- Flat carrier for the equipment in a foam aircraft's body. Coordinates in mm: x right, y behind the nose.
- Posts, 6.5 across: (43,114), (-24,114), (55,154), (-30,172), (±42,264). Each has a 3.3 peg 9 from its axis, pointing right, left, aft, aft, and diagonally forward and outward.
- 2 mm screws: (±55,178), (±63.5,253), (±13.6,331), (±13.6,346), (14,108.5), (34,108.5), (14,129.5), (34,129.5).
- 2.5 pegs: (±49.5,178), (±58,253), (-34,126.5), (42,126.5), (-34,159.5), (42,159.5).
- Square 2.4 tabs: (±60.2,131.5), (±60.2,142.5), (±67.2,267.5), (±67.2,278.5), (±56.3,298.5), (±47.8,314.4).
- Passing through: lens, 45 across, (-12,221); sensor tube, 10 across, (-49,156); cooling fins, 18 x 26, (0,303).
- Bonded underneath: two carbon tubes, 5 square, from (±18.5,350) to (±48.6,187.8). They carry the motor's weight forward.
- Tightening a post's screw turns it with 0.5 N m.
- Body: 142 wide at y 180, 164 at 268.
- 1,500 a year.

Forty-six round holes must keep their places while the foam round them gives. A flat sheet does this without a mould, and at 1,500 a year routing also leaves the layout free to change.

The sheet is phenolic laminate, 1 mm thick. The tightest load is a post's peg: 0.5 N m at 9 mm is 56 N, and over 3.3 x 1 mm that bears with 17 MPa.

All locating holes are round, so they can be drilled or routed. The square tabs of 2.4 mm, 3.4 mm across their corners, go into 3.6 mm holes. Posts and pegs have 0.2 to 0.3 mm of play. The lens gets a 47 mm hole and the fins a window of 20 x 28 mm. This window's corners are R2.5, which clears the fins by 0.4 mm and still suits the 4 mm cutter; R4 corners would foul theirs by 0.2 mm.

Further windows save weight. Their corners are R4 and the outline's are R2.5, which a 4 mm cutter can follow. The outline is 247 mm long and 150 mm wide at the hips, inside the body's foam.

The model, in CadQuery:

```python
"""Frame. Here y runs forward from the nose, so the brief's y values are negative. The sheet's top is z = 0."""

import math
import cadquery as cq

HINGE_SWEEP = 28
HINGE_AT = (70, -310, 8.2)
LENS_AT = (-12, -221)
LENS_D = 45
SENSOR_AT = (-49, -156)
SENSOR_D = 10
SCREWS = [(43, -114), (-24, -114), (55, -154), (-30, -172), (42, -264), (-42, -264)]
FRONT_Y = -137
REAR_Y = -273
CLIPS = [(66, -178), (74.5, -253)]
FRAME_T, FRAME_CUTTER = 1, 4
FRAME = [(58, -105), (58, -124), (66, -129), (66, -164), (61, -170), (61, -234), (71, -244), (75, -262), (75, -284),
         (66, -293), (46, -329), (22, -337), (22, -352), (9, -352), (9, -334)]
FIN_WINDOW = (-10, 10, -317, -289)
FRAME_WINDOWS = [(-16, 7, -131, -112), (-22, 22, -186, -152), (17, 32, -248, -196), (-28, -14, -267, -253), (14, 28, -267, -253),
                 (-52, -39, -121.5, -110), (-40, -27, -154, -143), FIN_WINDOW]
CATCH_SCREW = -11
CATCH_PEG = -16.5
PEG_D = 2.5
SADDLES = [(59, FRONT_Y), (66, REAR_Y)]
SADDLE_TABS = 5.5
TAB = 2.4
POST_D = 6.5
POST_EAR = 9
POST_PEG_D = 3.3
POST_TURNS = (0, 180, -90, -90, 45, 135)  # the way that each post's peg points, in degrees from x toward y
BOARD_AT = (4, -143, 10)
BOARD_HOLES = (76, 33)
PLUG_AT = (24, -104.5, 22.5)
PLUG_SCREWS = 20
BRACKET_SCREWS = (-4, -25)
CLEAR = 2.2
MOUNT_FEET = 13.6
MOUNT_SCREWS = (-346, -331)
SERVO_UP = 6.8
SERVO_COLLAR_H = 4
SERVO_MID = -5.3
SPLINE_H = 3
SPLINE_TOP = -2.5
SERVO_U = SPLINE_TOP - SPLINE_H - SERVO_COLLAR_H - SERVO_UP
CRADLE_TABS = 9


def sin(degrees):
    return math.sin(math.radians(degrees))


def cos(degrees):
    return math.cos(math.radians(degrees))


def pairs(points):
    return [(side * x, *rest) for x, *rest in points for side in (1, -1)]


HINGE = cq.Plane(HINGE_AT, (cos(HINGE_SWEEP), -sin(HINGE_SWEEP), 0), (0, 0, 1))


def rounded(points, radius):
    return cq.Workplane("XY").polyline(points).close().extrude(-FRAME_T).edges("|Z").fillet(radius)


def symmetric(half, radius):
    return rounded([*[(-x, y) for x, y in half], *half[::-1]], radius)


def panel(x0, x1, y0, y1, radius):
    return rounded([(x0, y0), (x1, y0), (x1, y1), (x0, y1)], radius)


def on_hinge(u, v, z=0):
    return HINGE.toWorldCoords((u, v, z)).toTuple()


def frame_screws():
    """For the catches, the plug's bracket and the motor mount."""
    bracket = [(PLUG_AT[0] + side * PLUG_SCREWS / 2, PLUG_AT[1] + y) for y in BRACKET_SCREWS for side in (1, -1)]
    return pairs([(x + CATCH_SCREW, y) for x, y in CLIPS]) + bracket + pairs([(MOUNT_FEET, y) for y in MOUNT_SCREWS])


def post_pegs():
    return [(x + POST_EAR * cos(turn), y + POST_EAR * sin(turn)) for (x, y), turn in zip(SCREWS, POST_TURNS)]


def pillars():
    return [(BOARD_AT[0] + i * BOARD_HOLES[0] / 2, BOARD_AT[1] + j * BOARD_HOLES[1] / 2) for j in (1, -1) for i in (-1, 1)]


def frame_holes():
    """Place and diameter of each hole, but for those of the square tabs."""
    pegs = pairs([(x + CATCH_PEG, y) for x, y in CLIPS]) + pillars()
    return [*[(at, CLEAR) for at in frame_screws()], *[(at, PEG_D + 0.2) for at in pegs], *[(at, POST_D + 0.3) for at in SCREWS],
            *[(at, POST_PEG_D + 0.3) for at in post_pegs()], (SENSOR_AT, SENSOR_D + 0.3), (LENS_AT, LENS_D + 2)]


def frame_tab_holes():
    """Holes for the square tabs of saddles and cradles."""
    saddles = [(x + TAB / 2, y + side * SADDLE_TABS) for x, y in SADDLES for side in (1, -1)]
    cradles = [on_hinge(SERVO_U - TAB / 2, SERVO_MID + side * CRADLE_TABS)[:2] for side in (1, -1)]
    return [(at, 3.6) for at in pairs(saddles + cradles)]


def make_frame():
    frame = symmetric(FRAME, FRAME_CUTTER / 2 + 0.5)
    for window in FRAME_WINDOWS:
        radius = FRAME_CUTTER / 2 + 0.5 if window == FIN_WINDOW else FRAME_CUTTER  # tighter round the fins' corners
        frame = frame.cut(panel(*window, radius))
    for at, d in frame_holes() + frame_tab_holes():
        frame = frame.cut(cq.Workplane("XY").pushPoints([at]).circle(d / 2).extrude(-FRAME_T))
    return frame


result = make_frame()
```
